- Two like coils on one ring, one in the live line and one in the neutral, to block noise common to both lines.
- Current 8.7 A rms in each, at 230 V between the coils.
- At least 7 mH a coil at 100 kHz. The ring gives about 20 µH for one turn.
- Ring: 14 mm inside, 22 outside, 10 high, coated for winding.
- Datum: the ring's axis on the board's top. A plastic blade 1.5 mm thick stands along x through the ring and must separate the coils. It rises from a plastic base 1.5 mm thick, which lies on the board under the coils, and its shoulders carry the ring 4.7 mm above the board.
- Ends go into 1.8 mm board holes at x = ±10.9, y = ±5.1 mm; each coil uses the two holes on its side of the blade. Each line runs from its hole at -x to its hole at +x. The board is 1.6 mm thick.
- Room: 27 mm across, 19 mm high.
- Potted later; surroundings reach about 100 °C.
- 200,000 a year.

Inductance sets the turns: 20 a coil gives 20 µH x 20² = 8 mH. Enamelled copper wire of 1.45 mm has 1.65 mm², so 8.7 A runs at 5.3 A/mm².

Each coil is drawn over 130° of the ring, which leaves the rest to the blade and the ends. Inside the ring that arc is only some 14 mm long, and 20 wires side by side need 29 mm. So the turns lie on one another there and fan out over the outside. Side by side out there, 20 enamelled wires of about 1.55 mm need 145°. The model has them 1.4 mm apart, closer than they are thick. Before it is made, each coil must spread to 145° over the outside, with its end turns leaning about 1.5 mm over to their holes; that still leaves 5 mm between the coils there. They are wound in banks, working round the ring, which keeps a coil's first and last turn far apart instead of on top of each other. The second coil is wound as the first one's mirror image across the blade, so that the load current's fields cancel in the ring. Wound the same way round, they would add and saturate it.

A gap of 1.7 mm between the coils takes the blade. As drawn it stops 14.9 mm above the board, and over the ring a 0.7 mm skin of copper still joins the live coil to the neutral one. The gap must be cut right through, up to 18 mm above the board, before this is made. The four ends come straight down at the board's holes and stand 0.7 mm through it for soldering. Wound, the ring is 26 mm across and its top lies 17.9 mm above the board. Varnish then fixes the turns.

The model, in FreeCAD:

```python
"""AC choke winding."""

from math import cos, radians, sin
import FreeCAD as App
import Part
from FreeCAD import Vector

SIDES = (-1, 1)
FIT = 0.2
BOARD_THICK = 1.6
TAIL = BOARD_THICK + 0.7  # leads end this far below the board's top
AC_CHOKE_TURNS = 20
RING_OUT, RING_IN, RING_HIGH, RING_EDGE, RING_SHELL = 22, 14, 10, 0.8, 0.7
TURN_BUILD, TURN_PLAY, TURN_EDGE, FIRST_TURN = 2, 0.4, 0.6, 25  # a wire's room, and the angle at which each coil begins
AC_CHOKE_WIRE, AC_CHOKE_BANK = 1.45, 1.8  # AWG 15; in the ring its turns lie on one another, and take that much more room
BASE_D = 27
BASE_THICK = 1.5
DIVIDER = 1.5
RING_WALL, LEAD_CIRCLE = (RING_OUT - RING_IN) / 2, RING_OUT + TURN_BUILD
TURN_EYE = RING_HIGH - 2 * RING_EDGE + RING_WALL  # the thick wire arches over the ring's faces
RING_LEVEL = BASE_THICK + TURN_BUILD + TURN_EYE / 2
CHOKE_LEADS = [(u * LEAD_CIRCLE / 2 * cos(radians(FIRST_TURN)), v * LEAD_CIRCLE / 2 * sin(radians(FIRST_TURN))) for v in SIDES for u in SIDES]
ORIGIN, UP = Vector(0, 0, 0), Vector(0, 0, 1)


def tube(bore, outside, start, end):
    base = Vector(0, 0, start)
    return Part.makeCylinder(outside / 2, end - start, base).cut(Part.makeCylinder(bore / 2, end - start, base))


def make_ribbon_core():  # nanocrystalline, of permeability 30000 at 100 kHz
    return tube(RING_IN, RING_OUT, RING_LEVEL - RING_HIGH / 2, RING_LEVEL + RING_HIGH / 2)


def ring_section(build, inside=0):
    """An upright slot in the XZ plane."""
    middle = (RING_OUT - RING_WALL - inside) / 2
    radius = (RING_WALL + 2 * build + inside) / 2
    low = RING_LEVEL - TURN_EYE / 2 - build + radius
    high = RING_LEVEL + TURN_EYE / 2 + build - radius
    a, b = Vector(middle + radius, 0, low), Vector(middle + radius, 0, high)
    c, d = Vector(middle - radius, 0, high), Vector(middle - radius, 0, low)
    outline = [
        Part.LineSegment(a, b),
        Part.Arc(b, Vector(middle, 0, high + radius), c),
        Part.LineSegment(c, d),
        Part.Arc(d, Vector(middle, 0, low - radius), a),
    ]
    return Part.Face(Part.Wire([curve.toShape() for curve in outline]))


def choke_winding(turns, wire, inside=0):
    """The two like coils of a ring choke; their ends pass through base and board."""
    width = wire + TURN_PLAY
    turn = ring_section(TURN_BUILD, inside).translated(Vector(0, -width / 2, 0)).extrude(Vector(0, width, 0))
    rims = [e for e in turn.Edges if abs(e.CenterOfMass.y) > width / 4]
    turn = turn.makeFillet(TURN_EDGE, rims)

    winding = ring_section(RING_SHELL).revolve(ORIGIN, UP, 360)
    # The turns lie close in the ring and fan out over it
    step = (180 - 2 * FIRST_TURN) / (turns - 1)
    for half in (0, 180):
        coil = [turn.rotated(ORIGIN, UP, half + FIRST_TURN + i * step) for i in range(turns)]
        winding = winding.fuse(coil).removeSplitter()
    leads = [
        Part.makeCylinder(wire / 2, TAIL + RING_LEVEL - RING_HIGH / 2, Vector(x, y, -TAIL))
        for x, y in CHOKE_LEADS
    ]
    winding = winding.fuse(leads).removeSplitter()
    winding = winding.cut(ring_section(0).revolve(ORIGIN, UP, 360)).removeSplitter()
    # Between the coils the ring is glued to its base
    gap = Part.makeBox(
        BASE_D, DIVIDER + FIT, RING_LEVEL + RING_HIGH / 2 + FIT,
        Vector(-BASE_D / 2, -(DIVIDER + FIT) / 2, 0),
    )
    return winding.cut(gap).removeSplitter()


winding = choke_winding(AC_CHOKE_TURNS, wire=AC_CHOKE_WIRE, inside=AC_CHOKE_BANK)
result = winding.cut(make_ribbon_core()).removeSplitter()
Part.show(result)
```
